- Carries an encoder's glass code disc and a small magnet on a motor shaft's end. Datum: the shaft's end, rearward positive.
- Shaft: 8 mm stub with a flat 3.5 mm from the axis, over its last 5.5 mm. A picked shim, nominally 0.5 mm thick and 7.9 mm across, lies on its end and sets the disc's height.
- An M3 set screw enters from the side at z = -3.
- Disc: glass, 32 mm across, bore 10 mm, 1 mm thick, front face at z = 2. It is centred by its tracks before it is bonded.
- Magnet: 6 x 2.5 mm, rear face at z = 4.5, read by a sensor behind; its field must stay free.
- Room: z = -7 to 6; an LED tower stands outside R9.5 up to z = -1.2.
- 4500 rpm, about 102 °C; heat must not crack the glass.
- 20,000 a year.

The magnet's field rules out steel, and true running asks for bore and disc seat cut in one chucking. Brass C360 does both and turns quickly.

The disc bonds to a flange 18 mm across and 2 mm thick, with 0.05 mm allowed for an elastic glue. The nose inside the disc is 9.6 mm, 0.4 mm smaller than the glass. That gives room to centre the disc by its tracks. It also keeps the metal off the glass: the brass outgrows the disc's bore by only about 0.01 mm when hot.

The 8 mm bore is 6.5 mm deep and ends at a 1.5 mm web, which stops on the shim. Behind the web a 6.05 mm pocket takes the magnet flush with the nose. A 4 mm hole passes through the web.

The body is 15 mm across, so the set screw has 3.5 mm of thread.

CAD program (CadQuery, mm):

```python
"""Disc hub.

It is built with z = 0 on its front face, which is the brief's z = -6; z points rearward in both.
SHAFT_END, HUB_END and the names that end in _AT are distances behind the motor's mounting face; the shaft's end, the brief's z = 0, is at 124.
"""

import cadquery as cq

STUB_D = 8
SHAFT_END = 124
SHIM_T = 0.5
HUB_D, HUB_FLANGE_D, HUB_FLANGE_T, HUB_BORE_L = 15, 18, 2, 6.5
HUB_AT = SHAFT_END + SHIM_T - HUB_BORE_L
HUB_SCREW_AT = 121
DISC_AT = 126
DISC_BORE = 10
HUB_END = 128.5
HUB_WEB_HOLE = 4
TURN_MAGNET_T = 2.5
MAGNET_POCKET_D = 6.05
DISC_PLAY = 0.4  # on the hub's nose: in it the disc is centred by its tracks, to 0.003 on the hub's bore, before the glue is cured
DISC_GLUE = 0.05  # on the hub's flange, set by spacer beads: elastic UV acrylic, modulus 5 MPa, for 120 C, which lets the hot brass outgrow the glass
HUB_SEAT = DISC_AT - DISC_GLUE - HUB_AT


def hub_profile():
    """The hub's outside from its front face to its nose."""
    seat, end, r, nose = HUB_SEAT, HUB_END - HUB_AT, HUB_D / 2, (DISC_BORE - DISC_PLAY) / 2
    return [(r - 0.3, 0), (r, 0.3), (r, seat - HUB_FLANGE_T), (HUB_FLANGE_D / 2, seat - HUB_FLANGE_T), (HUB_FLANGE_D / 2, seat), (nose, seat), (nose, end - 0.3), (nose - 0.3, end)]


end, pocket = HUB_END - HUB_AT, MAGNET_POCKET_D / 2
inside = [(pocket, end), (pocket, end - TURN_MAGNET_T), (HUB_WEB_HOLE / 2, end - TURN_MAGNET_T), (HUB_WEB_HOLE / 2, HUB_BORE_L), (STUB_D / 2, HUB_BORE_L), (STUB_D / 2, 0.3), (STUB_D / 2 + 0.3, 0)]
hub = cq.Workplane("XZ").polyline([*hub_profile(), *inside]).close().revolve(360, (0, 0, 0), (0, 1, 0))
screw_hole = cq.Workplane("XZ", origin=(0, 0, HUB_SCREW_AT - HUB_AT)).circle(3 / 2).extrude(HUB_D)

result = hub.cut(screw_hole)
```
